Stampings pause halfway between two presses in nests, and this part is the table top under them. It rests on a 306 × 130 mm steel plate with M8 threads in a 244 × 100 mm rectangle about the centre. At each end it carries an aluminium channel, 47.6 mm wide, whose outer edge is 323 mm from the centre. The channels are held by M6 bolts, 303.4 mm from the centre and at −46 and +49 mm across, through flanges 4.76 mm thick. The load is up to 200 N on either end, in oil mist. Depth across the line should stay below 170 mm to leave room for the pickup arms. Yearly need: 120.

Aluminium flat bar, 152.4 × 12.7 mm, already has the right width, thickness and surface, so the table is just sawn to 646 mm, drilled and tapped in a jig. 6061 doesn't rust under oil and water, and needs no paint that the nests would scrape.

The ends overhang their support by 170 mm. With 200 N on one end the bending stress is about 8 MPa and the sag about 0.2 mm, so no ribs are needed.

Four 9 mm holes take the M8 screws into the plate below. The four M6 threads for the channels run through the full 12.7 mm, which is two diameters, as suits threads in aluminium. A 16 mm bolt through the flange uses 11 mm of that and stays inside the underside.

CAD program (FreeCAD, mm):

```python
"""Table plate."""

import FreeCAD as App
import Part
from FreeCAD import Vector

SIDES = (-1, 1)


def pair(x, heights):
    return [(side * x, z) for side in SIDES for z in heights]


def grid(dx, dy, x=0, y=0):
    return [(x + i * dx / 2, y + k * dy / 2) for i in SIDES for k in SIDES]


def row(count, pitch):
    return [(k - (count - 1) / 2) * pitch for k in range(count)]


CLEAR = {3: 3.4, 4: 4.5, 5: 5.5, 6: 6.6, 8: 9, 10: 11, 12: 13.5}
TABLE_Y = -392
TABLE_L = 646
TABLE_W = 152.4
TABLE_T = 12.7
CHANNEL_W = 47.625
CHANNEL_Y = -343
CHANNEL_PITCH = 95
CHANNEL_X = TABLE_L / 2 - CHANNEL_W
CHANNEL_BOLT_X, CHANNEL_BOLT_Y = CHANNEL_X + 28, [CHANNEL_Y + y for y in row(3, CHANNEL_PITCH)]
SUB_SCREWS = grid(244, 100)


def above(z, spots):
    return [Vector(x, y, z) for x, y in spots]


def drill(shape, places, d, depth):
    return shape.cut([Part.makeCylinder(d / 2, depth, place, Vector(0, 0, -1)) for place in places])


def clear(shape, places, m, depth):
    """Clearance holes for screws of size m."""
    return drill(shape, places, CLEAR[m], depth)


def tap(shape, places, m, depth):
    """Tapped holes."""
    return drill(shape, places, m, depth)


plate = Part.makeBox(TABLE_L, TABLE_W, TABLE_T, Vector(-TABLE_L / 2, -TABLE_W / 2, 0))
plate = clear(plate, above(TABLE_T, SUB_SCREWS), 8, TABLE_T)
plate = tap(plate, above(TABLE_T, pair(CHANNEL_BOLT_X, [y - TABLE_Y for y in CHANNEL_BOLT_Y[:2]])), 6, TABLE_T)

result = plate
Part.show(result)
```
